A robot's column turns about a fixed vertical post. This part sits on the column's turning sleeve, carries the drive motor and houses the gears.

Heights are from the sleeve's top face, positions from the column's axis.

- Sleeve: Ø57 mm outside, six M4 threads on a 49.5 mm circle.
- The fixed post, Ø20 mm, rises through the middle with a gear of Ø90 mm, from 11 to 25 mm high, and the gear's Ø32 mm hub below it.
- Gearmotor below, its axis 55 mm out: Ø42 mm, pilot Ø28 × 2 mm, four M4 threads on a 35 mm circle.
- Pinion on the motor's axis, Ø25 mm over its teeth. Its lower bearing, 17 × 26 × 5 mm, starts 0.2 mm up.
- A lid, Ø157 mm, closes the top from 30.5 to 44.5 mm and holds the pinion's upper bearing. It must go on in one position only.
- Peak drive torque 55 N m; tooth force then 1.34 kN, shared by the two pinion bearings.
- It is lowered through a 187 mm square opening.
- Grease inside, dry laboratory outside. Two a year.

Most of this part is round about the column's axis, so I turn it from bar. Aluminium 6061-T6 keeps it near 0.7 kg; steel would be about 2 kg.

The outside is Ø165 mm, which passes the opening and leaves a 5.5 mm wall round the gears. A recess 2 mm deep centres the 8 mm floor on the sleeve. Six M4 screws hold the torque by friction: 55 N m at 24.75 mm is about 370 N each.

The motor's pilot bore and the pinion bearing's seat are bored from below in one set-up, so the two share one axis. The bearing takes the tooth force off the gearhead. Only three of the motor's four threads are used, since the fourth screw would lie under the large gear.

The lid stands on a 1.5 mm ledge. Its three radial screws are at 30°, 165° and 270°, so it fits one way only.

The model, in CadQuery:

```python
"""Drum. The sleeve's top face is at z = 188, the column's axis is the z axis, and the motor lies toward -x."""

import math
import cadquery as cq

CLEAR = {2: 2.4, 2.5: 2.9, 3: 3.4, 4: 4.5, 5: 5.5, 6: 6.6}
SINK = 2.24  # ISO 10642 head, in diameters
BALL = {"6803": (17, 26, 5)}
SLIP = 0.04  # pilots and spigots
TIGHT = 0.01  # ball bearings' seats
WAIST_M = 1.25
WAIST_TEETH = 70
PINION_TEETH = 18
WAIST_CENTRES = WAIST_M * (WAIST_TEETH + PINION_TEETH) / 2
PINION_Z = 188.2
SLEEVE_D, SLEEVE_TOP, SLEEVE_TOP_PCD = 57, 188, 49.5
DRUM_D, DRUM_Z, DRUM_TOP, DRUM_SCREW_Z = 165, 186, 232.5, 224.5
DRUM_FLOOR, LID_D, LID_Z = 194, 157, 218.5
BIG_PILOT = 28
BIG_PCD = 35
LID_SCREWS = (30, 165, 270)  # unevenly spaced, so that the lid goes on one way only

_, seat, width = BALL["6803"]
floor = DRUM_FLOOR - DRUM_Z

# The turned drum, with its lead-ins
c = 0.5
outer, lid, inner = DRUM_D / 2, LID_D / 2, (LID_D - 3) / 2
spigot, opening = (SLEEVE_D + SLIP) / 2, 36 / 2
drum = (
    cq.Workplane("XZ")
    .polyline([
        (outer - c, DRUM_Z), (outer, DRUM_Z + c),
        (outer, DRUM_TOP - c), (outer - c, DRUM_TOP),
        (lid + c, DRUM_TOP), (lid, DRUM_TOP - c),
        (lid, LID_Z), (inner + c, LID_Z), (inner, LID_Z - c),
        (inner, DRUM_FLOOR), (opening + c, DRUM_FLOOR), (opening, DRUM_FLOOR - c),
        (opening, SLEEVE_TOP + c), (opening + c, SLEEVE_TOP),
        (spigot, SLEEVE_TOP), (spigot, DRUM_Z + c), (spigot + c, DRUM_Z),
    ])
    .close()
    .revolve(360, (0, 0), (0, 1))
)

# The motor's pilot, the bearing's seat and the shaft's passage
lead = 0.3
pilot_r, seat_r = (BIG_PILOT + SLIP) / 2, (seat - TIGHT) / 2
motor_bore = (
    cq.Workplane("XZ", origin=(-WAIST_CENTRES, 0, 0))
    .polyline([
        (0, DRUM_Z), (pilot_r + lead, DRUM_Z), (pilot_r, DRUM_Z + lead),
        (pilot_r, PINION_Z), (seat_r + lead, PINION_Z), (seat_r, PINION_Z + lead),
        (seat_r, PINION_Z + width), (23 / 2, PINION_Z + width),
        (23 / 2, DRUM_FLOOR), (0, DRUM_FLOOR),
    ])
    .close()
    .revolve(360, (0, 0), (0, 1))
)
drum = drum.cut(motor_bore)

drum_screws = (
    cq.Workplane("XY", origin=(0, 0, DRUM_Z))
    .polarArray(SLEEVE_TOP_PCD / 2, 30, 360, 6)
    .circle(CLEAR[4] / 2)
    .extrude(floor)
)
waist_motor_screws = (
    cq.Workplane("XY", origin=(-WAIST_CENTRES, 0, DRUM_Z))
    .pushPoints([(0, BIG_PCD / 2), (-BIG_PCD / 2, 0), (0, -BIG_PCD / 2)])  # the fourth would lie under the waist gear
    .circle(CLEAR[4] / 2)
    .extrude(floor)
)
drum = drum.cut(drum_screws).cut(waist_motor_screws)

# In a round wall the head's seat lies sunk below the crown.
sunk = 0.5
mouth = (DRUM_D - 0.3) / 2 + sunk
for angle in LID_SCREWS:
    x, y = math.cos(math.radians(angle)), math.sin(math.radians(angle))
    plane = cq.Plane(origin=(mouth * x, mouth * y, DRUM_SCREW_Z), xDir=(0, 0, 1), normal=(x, y, 0))
    drum = (
        drum.copyWorkplane(cq.Workplane(plane))
        .pushPoints([(0, 0)])
        .cskHole(CLEAR[4], SINK * 4 + 2 * sunk, 90, depth=5 + sunk)
    )

result = drum
```
